At the tail of a quadcopter a short video antenna has to lean back and survive rough landings. This piece holds it on the two rear posts, under the top deck. The deck's underside is height 0; positions are in mm from the craft's centre, y to the rear.

- Posts: hexagons 4 mm across flats at (±9, 39.3), running down 15 mm.
- Antenna: 4.2 mm across, with its axis in the middle plane, 38° above level, crossing height 0 at y = 52.7. Its lower end sits 5.5 mm down that axis, and a 1.1 mm cable leaves there. The cable ends in a U.FL plug about 2.6 mm across, which has to be threaded through the piece.
- Rear blades sweep a 38.1 mm radius about (±50.2, 50.2), at this height. Keep at least 1.5 mm clear.
- Battery leads: two, 2.3 mm across, rise side by side between the posts at x = ±1.25 and cross height 0 at about y = 40.5, sloping. Leave them the room ahead of y = 42.5.
- The piece comes off with the deck, without tools.

One per craft, 10,000 a year.

The blades leave 4.5 mm from each post's axis, so the sleeves round the posts can be only 5.5 mm across. That keeps just over 1.7 mm clear.

Moulded TPU grips without screws and bends in a crash. The hexagon sockets are 3.7 mm across flats on 4 mm posts, and the antenna's seat is 3.9 mm for a 4.2 mm antenna; the stretch holds both. Once the deck is unscrewed, the piece is drawn off the posts by hand along with it.

It is 6 mm tall. A bridge 3.1 mm deep joins the sleeves behind the posts, with a round ear at each end, and a sloping tube 6.4 mm across grows from its middle.

The sockets run straight down, so a simple mould forms them. The antenna's seat slopes at 38° and would need a sliding core. I drill it afterwards instead, with a 2.4 mm hole beyond it for the cable. The cable's plug is 0.2 mm wider than that hole and is pushed through once. This stretches the TPU by 0.2 / 2.4 = 8%, as the antenna does in its seat (0.3 / 3.9 = 8%). The hole can't be much wider: at 3 mm it would come out less than 0.1 mm from the bridge's front face.

CAD program (OpenSCAD, mm):

```openscad
// Antenna mount.

$fn = 96;

NUT_AF = 4;
STANDOFF_X = 9;
STANDOFF_YS = [-25, 39.3];
TPU_SQUEEZE = 0.3;  // each socket or seat is this much narrower than what it grips
// the sleeves are thin, as the rear blades pass them
MOUNT_H = 6;
SLEEVE_D = 5.5;
BRIDGE_YS = [42.5, 45.6];
EAR_AT = [6.4, 43.8];
EAR_D = 5;
ANTENNA_Y = 52.7;
ANTENNA_RISE = 38;
ANTENNA_D = 4.2;
ANTENNA_TUBE_D = 6.4;
ANTENNA_BORE = ANTENNA_D - TPU_SQUEEZE;
ANTENNA_SUNK = 5.5;
COAX_HOLE = 2.4;
DRILL_POINT = 0.3;
FILLET = 0.8;
eps = 0.01;

// z along the antenna, from the mount's top face
module antenna_seat() {
    translate([0, ANTENNA_Y, 0]) rotate([ANTENNA_RISE - 90, 0, 0]) children();
}

module at_rear_standoffs() {
    for (side = [1, -1]) translate([side * STANDOFF_X, STANDOFF_YS[1]]) children();
}

module plan() {
    offset(r = -FILLET) offset(delta = FILLET) {
        at_rear_standoffs() circle(d = SLEEVE_D);
        for (side = [1, -1]) translate([side * EAR_AT[0], EAR_AT[1]]) circle(d = EAR_D);
        translate([-EAR_AT[0], BRIDGE_YS[0]])
            square([2 * EAR_AT[0], BRIDGE_YS[1] - BRIDGE_YS[0]]);
    }
}

// The mount without its holes; its flat top is z = 0.
module antenna_mount_body() {
    translate([0, 0, -MOUNT_H]) linear_extrude(MOUNT_H) plan();
    intersection() {
        antenna_seat() cylinder(d = ANTENNA_TUBE_D, h = 5 * MOUNT_H, center = true);
        translate([-(SLEEVE_D + 2) / 2, BRIDGE_YS[0] + 1, -MOUNT_H])
            cube([SLEEVE_D + 2, 4 * MOUNT_H, MOUNT_H]);
    }
}

// As moulded, before the antenna's seat is drilled.
module antenna_mount_blank() {
    difference() {
        antenna_mount_body();
        translate([0, 0, -MOUNT_H - eps]) linear_extrude(MOUNT_H + 2 * eps)
            at_rear_standoffs() rotate(30)
                circle(r = (NUT_AF - TPU_SQUEEZE) / 2 / cos(30), $fn = 6);
    }
}

// The antenna's bore, its drill point and the coax hole below; the bore's floor is z = 0.
module antenna_drill() {
    rotate_extrude() polygon([
        [0, -1.5 * MOUNT_H],
        [COAX_HOLE / 2, -1.5 * MOUNT_H],
        [COAX_HOLE / 2, -DRILL_POINT * (ANTENNA_BORE - COAX_HOLE)],
        [ANTENNA_BORE / 2, 0],
        [ANTENNA_BORE / 2, 2 * MOUNT_H],
        [0, 2 * MOUNT_H]
    ]);
}

difference() {
    antenna_mount_blank();
    antenna_seat() translate([0, 0, -ANTENNA_SUNK]) antenna_drill();
}
```
